An overhead gripper lifts a wafer pod by this piece, with up to 100 N. The gripper takes a plate 142 mm square whose underside is 32 mm above the pod's four roof bosses. It centres in a conical socket, 45 mm wide at the plate's underside and 49 mm at the top, 6 mm higher. Its feelers look for notches 14 mm wide and 6.5 mm deep at the middle of the front, left and right edges, and for a slot 12 mm wide and 16 mm deep at the middle of the back. Four more notches, for orientation, lie at x = 50 (front), 30 and −50 (back) and y = 33 mm (left). The bosses are 10.2 mm across at the top, at (±52, ±48) mm from the centre, with blind 3.8 mm holes 14.3 mm deep. Nothing may stand above the plate's rim. It is dried at 60 °C; 10,000 are built yearly.

The load is light, 25 N a post, but the plate must stay flat and light, so it is a ribbed moulding in carbon-filled PC.

The plate is a tray: a 3 mm floor with a rim 3 mm higher round the edge and round the socket. Below, ribs 2 mm thick and 6 mm deep join the four posts. Gussets reach 16 mm out from each post's axis and 19 mm down, where a sideways pull of the gripper bends it most.

The posts taper from 13.5 to about 13 mm and end on the roof bosses. Each is bored for a 4.2 × 45 mm tapping screw; the head sinks into a counterbore, flush with the tray's floor. The screw reaches 13.5 mm into the boss, about 10 mm of it full thread. Posts, ribs and notches all lie along the pull, so the tool needs no slide.

The model, in CadQuery:

```python
"""Robot flange. Like the conveyor flange of SEMI E47.1: position notches in the middle of the edges, orientation notches beside them.
z counts from the pod's underside, 254 below the tops of the roof bosses; the front faces -y."""

import math

import cadquery as cq

DRAFT, RIB_DRAFT = 1, 0.5


def pair(x, y):
    return [(x, y), (-x, y)]


def four(x, y):
    return pair(x, y) + pair(x, -y)


POSTS = four(52, 48)
BOSS_TOP = 254
FLANGE, FLANGE_Z, FLANGE_T, FLANGE_RIM, FLANGE_CORNER = 142, 286, 3, 3, 12
SOCKET_D, SOCKET_MOUTH, SOCKET_BORE = 55, 49, 45
POST_D, POST_SEAT, COUNTERBORE = 13.5, 285.5, 9.6
NOTCHES = {0: (0, 50), 90: (0,), 180: (-30, 50), 270: (-33, 0)}  # along each edge, from the front one round
NOTCH_W, NOTCH_D, KEY_SLOT = 14, 6.5, 16
FLANGE_RIB, FLANGE_RIB_H, FIN_W, FIN_H = 2, 6, 16, 19
DIMPLES, DIMPLE_D = [(-35, -56), (-22, -56)], 8
RIDGE, RIDGE_AT, RIDGE_ANGLE = (17, 2.4), (61, -39), 38
CLEAR = 4.9


def toward(wide, narrow):
    """A workplane at height wide that faces height narrow."""
    return cq.Workplane(cq.Plane((0, 0, wide), (1, 0, 0), (0, 0, narrow - wide)))


def peg(d, wide, narrow, angle=DRAFT):
    return toward(wide, narrow).circle(d / 2).extrude(abs(narrow - wide), taper=angle)


def block(length, width, wide, narrow, angle=RIB_DRAFT):
    return toward(wide, narrow).rect(length, width).extrude(abs(narrow - wide), taper=angle)


def placed(body, places):
    return cq.Workplane("XY").pushPoints(places).eachpoint(lambda place: body.val().moved(place))


def notch(at, width, depth, angle):
    """Corners of a notch in the front edge, from left to right."""
    run = depth / math.tan(math.radians(angle))
    edge = -FLANGE / 2
    return [
        (at - width / 2, edge),
        (at - width / 2 + run, edge + depth),
        (at + width / 2 - run, edge + depth),
        (at + width / 2, edge),
    ]


floor, top = FLANGE_Z + FLANGE_T, FLANGE_Z + FLANGE_T + FLANGE_RIM
post_x, post_y = POSTS[0]

outline = []
for turn, places in NOTCHES.items():
    notches = [(at, NOTCH_W, NOTCH_D, 48) for at in places]
    if turn == 180:
        notches.append((0, NOTCH_W - 2, KEY_SLOT, 80))
    side = [(FLANGE_CORNER - FLANGE / 2, -FLANGE / 2)]
    for cutout in sorted(notches):
        side += notch(*cutout)
    side.append((FLANGE / 2 - FLANGE_CORNER, -FLANGE / 2))
    c, s = {0: (1, 0), 90: (0, 1), 180: (-1, 0), 270: (0, -1)}[turn]
    outline += [(c * x - s * y, s * x + c * y) for x, y in side]

tray = (
    cq.Workplane("XY", origin=(0, 0, floor))
    .polyline(outline)
    .close()
    .offset2D(-2)
    .moveTo(0, 0)
    .circle(SOCKET_D / 2)
    .extrude(FLANGE_RIM)
)
socket = cq.Workplane(
    obj=cq.Solid.makeCone(SOCKET_BORE / 2, SOCKET_MOUTH / 2, top - FLANGE_Z, pnt=cq.Vector(0, 0, FLANGE_Z))
)

knee, tip = FLANGE_Z - FLANGE_RIB_H, FLANGE_Z - FIN_H
gusset = (
    cq.Workplane("XZ")
    .polyline([*pair(FIN_W, FLANGE_Z), (5 - FIN_W, knee), *pair(-5, tip), (FIN_W - 5, knee)])
    .close()
    .extrude(FLANGE_RIB, both=True)
    .intersect(block(3 * FIN_W, FLANGE_RIB, FLANGE_Z, BOSS_TOP))
)
post = (
    peg(POST_D, FLANGE_Z, BOSS_TOP, RIB_DRAFT)
    .union(gusset)
    .union(gusset.rotate((0, 0, 0), (0, 0, 1), 90))
)
ridges = [
    cq.Location((x, y, 0), (0, 0, 1), turn)
    for (x, y), turn in zip(pair(*RIDGE_AT), (-RIDGE_ANGLE, RIDGE_ANGLE))
]

result = (
    cq.Workplane("XY", origin=(0, 0, FLANGE_Z))
    .polyline(outline)
    .close()
    .extrude(top - FLANGE_Z, taper=DRAFT)
    .cut(tray)
    .cut(socket)
    .cut(placed(peg(DIMPLE_D, floor, floor - 0.5), DIMPLES))
    .union(placed(block(*RIDGE, floor, floor + 1.5, 10), ridges))
    .union(placed(block(2 * post_x, FLANGE_RIB, FLANGE_Z, knee), [(0, post_y), (0, -post_y)]))
    .union(placed(block(FLANGE_RIB, 2 * post_y, FLANGE_Z, knee), pair(post_x, 0)))
    .union(placed(post, POSTS))
    .cut(placed(peg(COUNTERBORE, floor, POST_SEAT), POSTS))
    .cut(placed(peg(CLEAR + 0.5, BOSS_TOP, POST_SEAT, RIB_DRAFT), POSTS))
)
```
